- Closes the gear case on a welding robot's wrist and steadies one gear's pin.
- Datum: the pin's axis, at the middle of the case's flat rim.
- The rim is 72 x 128 mm outside; the opening is 53 x 119 mm with round ends. Solid metal for fastening lies in the four corners, 27.5 mm across and 54 mm along from the datum.
- The ground pin is 10 mm across and stands 7 mm out of the rim's plane. The cover must locate on it and take about 105 N from it.
- The gear on the pin is 36 mm across its tips.
- Grease is pumped in through the case's side and needs a way out that can be closed.
- The wrist works between stiffeners, so little may stick out. Spatter and dust.
- 300 a year.

The pin sets the thickness. It stands 7 mm out, so an 8 mm plate, bored through, supports it fully and leaves its end 1 mm below the face. The load of 105 N on 10 x 7 mm is only 1.5 MPa, which aluminium carries easily. I mill the cover from 6061-T6 plate; a casting would need the same faces cut anyway.

The outline follows the rim, 72 x 128 mm. Only the pin's bore locates the cover. The four M4 holes in the corners are therefore opened to 4.8 mm, so that they can't fight the pin. Their heads sink 4 mm and lie flush, and the outer edge has a 3 mm chamfer, since this face slides past stiffeners.

The grease outlet is an M6 hole 20 mm to the side of the pin. It opens at the edge of the gear's tips, inside the 53 mm opening, and takes a short plug.

The model, in CadQuery:

```python
"""Wrist cover. The pin's axis stands at x = 0, y = 33; z = 0 lies on the case's rim, and z points outward."""

import cadquery as cq


def corners(x, y, centre=(0, 0)):
    """Four places, x and y to each side of a centre."""
    return [(centre[0] + i * x, centre[1] + j * y) for i, j in ((1, 1), (-1, 1), (-1, -1), (1, -1))]


PORT = 6
SPUR_MODULE = 1.5
SPUR_TEETH = 22
CROSS_Z = 2 * SPUR_MODULE * SPUR_TEETH
WRIST_COVER_T = 8
WRIST_COVER_EDGE = 3
GEAR_CASE = [(-36, -31), (36, -31), (36, 97), (-36, 97)]
GEAR_CASE_R = 4
CASE_SCREWS, CASE_CLEAR = corners(27.5, 54, (0, CROSS_Z / 2)), 4.8  # ISO 273 coarse, as the idler's pin locates the cover
CASE_OUTLET = (-20, 30)
NEEDLE = (10, 14, 10)

cover = (
    cq.Workplane("XY")
    .polyline(GEAR_CASE)
    .close()
    .extrude(WRIST_COVER_T)
    .edges("|Z")
    .fillet(GEAR_CASE_R)
    .faces(">Z")
    .edges()
    .chamfer(WRIST_COVER_EDGE)
    .faces(">Z")
    .workplane(origin=(0, 0, 0))
    .pushPoints(CASE_SCREWS)
    .cboreHole(CASE_CLEAR, 8, 4)
    .pushPoints([(0, CROSS_Z / 2)])
    .hole(NEEDLE[0])
    .pushPoints([CASE_OUTLET])
    .hole(PORT)
)

result = cover
```
